A scrubber's squeegee beam has to come off its trailing arm without tools, and slip off backward if it catches on something. This part joins the beam to the roll hub on the arm. Distances run back from the arm's rear end. The hub, 40 mm in diameter, lies from 5 to 42 mm with its axis 15.7 mm below the beam's top face; bushes 15 mm long with 35 mm flanges are pushed in from both its ends. Two M8 knobs screw into the beam at 153 mm, 100 mm either side of the middle. A castor's 13 mm nut stands on the beam at 80 mm, and a 46 mm suction elbow at 160 mm, both on the middle line. Ahead of its end the 50 mm wide arm limits the beam's roll from below. It carries 225 N at 160 mm, or 80 N m of twist. Yearly need: 200.

Everything here lies in one plane, so a flat 6 mm plate of S235 does the job. It is laser cut, welded to the hub and powder coated.

The two knob slots are 9 mm wide and open to the rear. Ease the knobs and the beam slides out; a hard knock can pull it out the same way. A third open slot, 22 mm wide, lets the castor's nut pass. Behind it the plate splits into two arms that leave the suction elbow free.

The hub rises 4.3 mm into a window 25 mm wide, whose long edges give the weld a seat on both sides. The window runs 18 mm past each end of the hub, so the 15 mm bushes can be pushed in after welding.

A tongue reaches 65 mm forward over the arm and acts as the roll stop. At the hub's rear end, 60 mm of plate beside the window sees 225 N × 118 mm, or 74 MPa; the twist passes on to the tongue through 55 mm at the hub's front end, which gives 121 MPa of shear. S235 yields at 235 MPa, or 136 in shear.

The model, in FreeCAD:

```python
"""Arm plate. x points forward and z up; the arm's rear end lies at x = -160, and the beam's top face at z = 78."""

import FreeCAD as App
import Part
from FreeCAD import Vector
from math import sin, sqrt, tan

BUSH = (12, 14, 20, 1)  # bore, outside, flange, its thickness; of a smaller bush, whose flange is as thick as those in the roll hub
SWING_X = 230
SPINE = (50, 30, 2.5)
SPINE_X = (-160, SWING_X - 18)
ROLL_HUB_D = 40
ROLL_HUB_L = 37
ROLL_GAP = 0.7
ROLL_PLAY = 0.2
ROLL_COLLAR = (30, 4)
BEAM_Z = 78
PORT_X = -320
KNOB_Y = 100
PLATE_T = 6
CASTORS = [(-240, 0), (-340, 290), (-340, -290)]
CLEAR = {3: 3.4, 4: 4.5, 4.2: 4.5, 5: 5.5, 6: 6.6, 8: 9, 10: 11}
AFT = Vector(-1, 0, 0)
SIDES = (-1, 1)  # right, left


def outline(corners, z):
    """A polygon of (x, y, corner radius), at a height."""
    points = [Vector(x, y, z) for x, y, _ in corners]
    arcs = []
    for i, p in enumerate(points):
        radius = corners[i][2]
        back = (points[i - 1] - p).normalize()
        ahead = (points[(i + 1) % len(points)] - p).normalize()
        half = back.getAngle(ahead) / 2
        reach = radius / tan(half)
        middle = p + (back + ahead).normalize() * (radius / sin(half) - radius)
        arcs.append((p + back * reach, middle, p + ahead * reach))
    edges = []
    for i, arc in enumerate(arcs):
        edges.append(Part.LineSegment(arcs[i - 1][2], arc[0]).toShape())
        edges.append(Part.Arc(*arc).toShape())
    return Part.Face(Part.Wire(edges))


def oblong(us, vs, radius):
    return [(us[0], vs[0], radius), (us[1], vs[0], radius), (us[1], vs[1], radius), (us[0], vs[1], radius)]


def both_sides(half):
    """An outline from one half of it, mirrored in y."""
    return [*half, *[(x, -y, radius) for x, y, radius in reversed(half)]]


def slot(x, y, z, length, width):
    """A slot along x about its middle; the length is between the centres of its ends."""
    a, b, r = x - length / 2, x + length / 2, width / 2
    return Part.Face(Part.Wire([
        Part.LineSegment(Vector(a, y - r, z), Vector(b, y - r, z)).toShape(),
        Part.Arc(Vector(b, y - r, z), Vector(b + r, y, z), Vector(b, y + r, z)).toShape(),
        Part.LineSegment(Vector(b, y + r, z), Vector(a, y + r, z)).toShape(),
        Part.Arc(Vector(a, y + r, z), Vector(a - r, y, z), Vector(a, y - r, z)).toShape(),
    ]))


SPINE_TOP = BEAM_Z - ROLL_GAP
SPINE_Z = SPINE_TOP - SPINE[1]
KNOB_X = PORT_X + 7
ROLL = Vector(SPINE_X[0], 0, SPINE_Z + SPINE[1] / 2)
ROLL_HUB = ROLL + AFT * (ROLL_COLLAR[1] + ROLL_PLAY + BUSH[3])


def make_arm_plate():
    """The beam slides out of its open slots when the knobs are eased or it strikes something; the middle one clears a castor's nut. It lies over the arm, and the roll hub in a window that lets the bushes in."""
    bed, hub_x = sqrt((ROLL_HUB_D / 2) ** 2 - (ROLL.z - BEAM_Z) ** 2) + 0.1, ROLL_HUB.x
    up = Vector(0, 0, PLATE_T)
    plate = outline(both_sides([
        (PORT_X + 225, -36, 8),
        (PORT_X + 90, -44, 20),
        (PORT_X + 42, -KNOB_Y - 28, 20),
        (KNOB_X - 22, -KNOB_Y - 28, 8),
        (KNOB_X - 22, -KNOB_Y + 34, 8),
        (PORT_X + 42, -28, 14),
    ]), BEAM_Z).extrude(up)
    openings = [slot(KNOB_X - 20, s * KNOB_Y, BEAM_Z, 40, CLEAR[8]) for s in SIDES]
    openings.append(slot(CASTORS[0][0] - 20, 0, BEAM_Z, 40, 22))
    openings.append(outline(oblong((hub_x - ROLL_HUB_L - 18, hub_x + 18), (-bed, bed), 2), BEAM_Z))
    return plate.cut([face.extrude(up) for face in openings])


result = make_arm_plate()
Part.show(result)
```
